The hollow base of a benchtop mill needs a removable floor. Behind it are two capacitors and a motor fan that sucks its cooling air up from the bench.

1. It fits inside a round pan of 247 mm inside diameter.
2. Four posts, Ø10 with M5 threads, end on its upper face at radius 103, 90° apart. Rubber feet, Ø30 and 15 high, press on its lower face at the same places.
3. The fan draws about 24 l/s through a Ø86 eye on the same axis, some 50 mm above. The floor must not throttle it.
4. Fingers must not get in when the mill is tipped on its side.
5. The mill weighs 29 kg and may rock onto two feet, which puts 142 N on each. The capacitors hang from above, 0.7 mm clear of the floor, and do not load it.
6. Dusty rooms up to 35 °C, with drips from water hoses.
7. Yearly need: 1,500.

This is a grille that also gets squeezed between posts and feet. A flat disc cut by laser from 0.76 mm 304 is enough, with no bends and no tooling. On the post's chamfered end, about 40 mm², the mill's 142 N is only 3.6 MPa, but the foot is wider than the post and bends the sheet up round it. Spread evenly over the Ø30 foot, 129 N of it press outside the post's Ø9 end, on average 6.2 mm from its edge: 129 × 6.2 / (π × 9) = 28 N mm per mm of edge. The sheet yields right through at 210 × 0.76² / 4 = 30 N mm per mm, and its stiffness round the post, left out here, helps. So it holds when the mill rocks onto two feet, but with little to spare: a hard knock on one foot may dish it slightly there.

The disc is 246 mm across, which leaves 0.5 mm all round in the pan. Four 5.5 mm holes take the feet's screws, so the same screws hold feet and plate.

The slots are 7 mm wide, too narrow for a 12 mm finger. Three rings of six lie under the fan's eye and its edge, and a ring of eight lies further out at radius 82. Together they open about 65 cm², against 58 cm² for the eye. Even if all 24 l/s came this way, it would average 0.024 / 0.0065 = 3.7 m/s. The outer ring stays inside radius 86, clear of the feet, which begin at 88.

The model, in build123d:

```python
"""Bottom plate."""

from build123d import *

CLEARANCE = {3: 3.4, 4: 4.5, 5: 5.5, 6: 6.6, 8: 9, 16: 16.5}  # holes that a thread passes through
FOOT_AT = 103
FOOT_START = 60
FEET = 4
BASE_D = 250
VENT_W = 7
PLATE_VENTS = ((20, 27, 6), (31, 38, 6), (42, 44, 6), (82, 36, 8))
BASE_T, PLATE_T, PLATE_PLAY = 1.52, 0.76, 0.5  # 16 and 22 gauge


def vents(radius, arc, count):
    with BuildSketch() as ring:
        with PolarLocations(0, count):
            SlotArc(Edge.make_circle(radius, start_angle=-arc / 2, end_angle=arc / 2), VENT_W)
    return ring.sketch


with BuildPart() as plate:
    with BuildSketch():
        Circle(BASE_D / 2 - BASE_T - PLATE_PLAY)
        with PolarLocations(FOOT_AT, FEET, FOOT_START):
            Circle(CLEARANCE[5] / 2, mode=Mode.SUBTRACT)
        for ring in PLATE_VENTS:
            add(vents(*ring), mode=Mode.SUBTRACT)
    extrude(amount=PLATE_T)

result = plate.part
```
